- Round ornament on each side of a toy robot's head, in a colour of its own; 200,000 a year.
- It sits in a 21.2 mm round hole in the head's side. The head's front-to-rear seam runs upright through the hole's centre, so the piece can be laid in before the head is closed.
- Distances from the head's middle plane: a support plate at 19.35 mm, the wall's outer face at about 25 mm.
- Bars close the space behind the wall 12.75 mm above and below the hole's centre.
- A keeper at 21.3 mm, in the head's rear half only, faces the plate, from 10.9 mm above the centre upward. Below the hole, the head's own wall does that job.
- It must not turn, and must stay in under a child's 67 N pull.

Because the head closes round the hole, the disc can be trapped and needs neither glue nor screw. Two lugs at its foot, one up and one down, measure 25 mm over both. The upper one lies between plate and keeper, the lower one between plate and wall. The upper one is 10 mm wide, so that its rounded corners reach 13.3 mm from the centre, well past the head's bars, which stop it within a few degrees. At 6 mm they would reach 12.76 mm and only graze the bars, and a firm twist could turn the disc. The lower one is 6 mm wide, since the wall curves in close beside it; so the disc must go in with its wide lug up.

Each lug is 1.6 mm thick. At 67 N, half on each, the upper one bends by 33.5 N × 1.2 mm. The keeper holds only half its width, so I count 2.13 mm³: about 19 MPa, which ABS carries well. At 6 mm wide it would have 1.28 mm³, and the same sum would give about 31 MPa, with little to spare.

The disc is 21 mm across and 10.8 mm high, moulded in coloured ABS. It is hollow from behind with 1.5 mm walls, so the dish does not sink; under the raised ring they reach 2.5 mm, and a faint sink may show there. Its rim stands toward the plate to take a push. The flank leans in slightly for draft and rounds over to a raised ring. Inside the ring lies a dish 1 mm deep. Three grooves, 0.35 mm deep in the dish, run across it and cut through the ring.

CAD program (build123d, mm):

```python
"""Ear disc."""

import math
from functools import cache
from build123d import *

THIN = 1.5  # wall of the small shells and inserts
FINE = 1.0  # draft on ribs, bosses and in bores
EAR_D = 21
EAR_FOOT = 19.6
EAR_TOP = 30.4
EAR_LUG = (6, 25, 1.6)  # width of the lower one, length over both, thickness
UPPER_LUG = 10  # width of the upper one, whose corners catch on the head's bars and keep the disc from turning
Z = Vector(0, 0, 1)


def slope(degrees):
    return math.tan(math.radians(degrees))


def set_back(outline, far):
    """An outline with each side moved inward."""
    corners = [Vector(a, b) for a, b, *_ in outline]
    turn = math.copysign(1, sum(p.cross(q).Z for p, q in zip(corners, corners[1:] + corners[:1])))
    sides = [Z.cross(q - p).normalized() * turn for p, q in zip(corners, corners[1:] + corners[:1])]
    return [tuple(p + (m + n) * (far / (1 + m.dot(n))))[:2] for p, m, n in zip(corners, sides[-1:] + sides, sides)]


def outline_face(outline, radius=0.0):
    with BuildSketch() as sketch:
        Polygon(*outline, align=None)
        if radius:
            fillet(sketch.vertices(), radius)
    return sketch.face()


def prism(outline, plane, amount, draft=FINE, radius=0.0):
    """An outline drawn on a plane and extruded, narrowing by its draft; a negative draft widens it."""
    if isinstance(outline, Face):
        face = plane * outline
        face = face if face.normal_at().dot(plane.z_dir) * amount > 0 else -face
        return Solid.extrude_taper(face, plane.z_dir * amount, draft) if draft else Solid.extrude(face, plane.z_dir * amount)
    lean = abs(amount) * slope(draft)
    if not draft:
        return Solid.extrude(plane * outline_face(outline, radius), plane.z_dir * amount)
    if radius:
        ends = [(plane, outline, radius), (plane.offset(amount), set_back(outline, lean), max(radius - lean, 0.1))]
        return Solid.make_loft([(at * outline_face(*shape)).outer_wire() for at, *shape in ends], True)
    near, far = [[at.from_local_coords(tuple(p)) for p in points] for at, points in ((plane, outline), (plane.offset(amount), set_back(outline, lean)))]
    flanks = [[near[i - 1], near[i], far[i], far[i - 1]] for i in range(len(near))]
    return Solid(Shell([Face(Wire.make_polygon(points)) for points in (near, far, *flanks)]))


def oblong(a0, a1, b0, b1):
    return [(a0, b0), (a1, b0), (a1, b1), (a0, b1)]


def turned(profile, at=(0, 0, 0), way=Z):
    """A profile of (radius, height) revolved about a direction."""
    place = Plane(origin=at, z_dir=way)
    return Solid.revolve(Face(Wire.make_polygon([place.from_local_coords((r, 0, h)) for r, h in profile])), 360, Axis(at, way))


def ear_room(wall=THIN):
    r, high = EAR_D / 2, EAR_TOP - EAR_FOOT
    return turned([(0, -1), (r - wall, -1), (r - wall - 0.2, high - 5.2), (r - 4, high - 1 - wall), (0, high - 1 - wall)])


@cache
def make_ear_disc():
    """z points out of the head and starts at the disc's foot, 19.6 mm from the head's middle plane; y points up. Its rim stands on the plate behind it, and two lugs lie under the head's wall."""
    r, high = EAR_D / 2, EAR_TOP - EAR_FOOT
    with BuildPart() as ear:
        with BuildSketch(Plane.XZ):
            with BuildLine():
                Polyline((r - 3.6, high - 0.3), (r - 4.3, high), (r - 5, high), (r - 5.7, high - 1), (0, high - 1), (0, 0), (r, 0), (r - 0.15, high - 4.8))
                TangentArc((r - 0.15, high - 4.8), (r - 3.6, high - 0.3), tangent=(-0.2, 1))
            make_face()
        revolve(axis=Axis.Z)
        with BuildSketch():
            RectangleRounded(*EAR_LUG[:2], 0.5)
            with Locations((0, EAR_LUG[1] / 4)):
                RectangleRounded(UPPER_LUG, EAR_LUG[1] / 2, 0.5)
        extrude(amount=EAR_LUG[2])
        add(ear_room(), mode=Mode.SUBTRACT)
        add([prism(oblong(-w, w, z - 0.45, z + 0.45), Plane.XY.offset(high - 1.35), 2, -10) for z, w in ((-2.3, 6.8), (0, 7.6), (2.3, 6.8))], mode=Mode.SUBTRACT)
    return ear.part


result = make_ear_disc()
```
